- A cap for the back of a stepper motor. It closes open screw holes there and keeps out anything over 1 mm.
- Datum: the flat rear face of the motor, about 56.6 mm across.
- That face has a round register, 26 mm across and 2 mm high, on the shaft's axis.
- Two M2.5 x 12 pan-head screws (heads 5 x 2.1 mm) hold the cap, at radius 23.5 mm, opposite each other. The threads behind the face are 5 mm deep.
- The 6.34 mm shaft turns at up to 300 rpm and ends 27 mm behind the face. A hand knob needs 15 mm of it clear of cap and screw heads.
- No load but handling. Dusty room, up to 40 °C.
- Yearly need: 20,000.

The knob leaves 12 mm for cap and screw heads. At 8 mm high, with 2.1 mm heads, the cap takes 10.1 mm.

Nothing here needs a close fit, so it is die cast in A380 with cored holes, tumbled and used as cast. Draft on every wall lets it leave the die.

- The outside is 56 mm, just inside the motor's edge, with 2 mm walls.
- A ring inside drops over the 26 mm register with 0.15 mm of play a side. It centres the shaft hole, which is 7.2 mm at its outer end and leaves 0.43 mm round the shaft: clear of it, yet under 1 mm.
- Two bosses run from the floor to the rim, so the screws clamp solid metal and do not bend the cap. Their holes narrow to 3 mm under the heads.
- The 12 mm screws reach 4 mm into the motor, short of the threads' 5 mm.

The part in build123d (millimetres):

```python
"""Rear cover."""

import math
from functools import cache
from build123d import *

SHAFT_HOLE = 7
DRAFT_OUT = 1.2
DRAFT_IN = 3
CAST_FILLET = 0.8
LEAD_IN = 0.3
COVER_X = 98
END_X = 106
COVER_L = END_X - COVER_X
REGISTER_D = 26
COVER_D, COVER_EDGE = 56, 0.8
COVER_WALL, COVER_BOSS_D, COVER_HOLE, COVER_PLAY = 2, 6.8, 3, 0.15
COVER_R, COVER_ANGLES = 23.5, (90, 270)


def rise(depth, angle):
    """How far a wall with that draft moves over that depth."""
    return depth * math.tan(math.radians(angle))


def around(r, angles, z=0):
    """Places on a circle, each with its x pointing outward."""
    return [Rot(0, 0, a) * Pos(r, 0, z) for a in angles]


def outline(corners, plane=Plane.XY):
    """A closed outline through corners (x, y) or (x, y, radius)."""
    with BuildSketch() as sketch:
        with BuildLine():
            Polyline(*[c[:2] for c in corners], close=True)
        make_face()
        for x, y, radius in (c for c in corners if len(c) == 3):
            fillet(sketch.vertices().sort_by_distance((x, y, 0))[0], radius)
    face = sketch.face()
    return plane * (face if face.normal_at().Z > 0 else -face)


def section(corners):
    """Half the section of a round piece, through corners (r, z) or (r, z, radius)."""
    return outline(corners, Plane.XZ)


FROM_BASE = (Align.CENTER, Align.CENTER, Align.MIN)
FROM_TOP = (Align.CENTER, Align.CENTER, Align.MAX)
TURNED_ROUND = Rot(180, 0, 0)


def boss(d, height):
    """A drafted boss that stands on z = 0, with a fillet at its root and a rounded top."""
    root = d / 2 + rise(height, 2 * DRAFT_IN)
    with BuildPart() as shape:
        revolve(section([(0, -1), (root + 1, -1), (root + 1, 0), (root, 0, CAST_FILLET), (d / 2, height, 0.5), (0, height)]), Axis.Z)
    return shape.part


@cache
def rear_cover_room():
    """The hollow of the cover, less its locating ring and screw bosses."""
    floor, wall = COVER_L - COVER_WALL, COVER_D / 2 - COVER_WALL
    ring, lean = REGISTER_D / 2 + COVER_PLAY, rise(COVER_L - COVER_WALL, DRAFT_IN + 1)
    with BuildPart() as room:
        revolve(section([(0, 0), (wall, 0), (wall - lean, floor, CAST_FILLET), (ring + COVER_WALL + lean - 0.4, floor, CAST_FILLET),
                         (ring + COVER_WALL - 0.4, LEAD_IN + 0.1, 0.3), (ring, LEAD_IN + 0.1, 0.4), (ring - lean, floor, CAST_FILLET), (0, floor)]), Axis.Z)
        with Locations(*around(COVER_R, COVER_ANGLES, floor)):
            add(TURNED_ROUND * boss(COVER_BOSS_D, floor), mode=Mode.SUBTRACT)
    return room.part


with BuildPart() as cover:
    revolve(section([(0, 0), (COVER_D / 2, 0), (COVER_D / 2 - rise(COVER_L, 1.5 * DRAFT_OUT), COVER_L, COVER_EDGE), (0, COVER_L)]), Axis.Z)
    add(rear_cover_room(), mode=Mode.SUBTRACT)
    with Locations((0, 0, COVER_L)):
        Cone(SHAFT_HOLE / 2 + 0.35, SHAFT_HOLE / 2 + 0.1, COVER_WALL, align=FROM_TOP, mode=Mode.SUBTRACT)
    with Locations(*around(COVER_R, COVER_ANGLES)):
        Cone(COVER_HOLE / 2 + rise(COVER_L, DRAFT_IN), COVER_HOLE / 2, COVER_L, align=FROM_BASE, mode=Mode.SUBTRACT)

result = cover.part
```
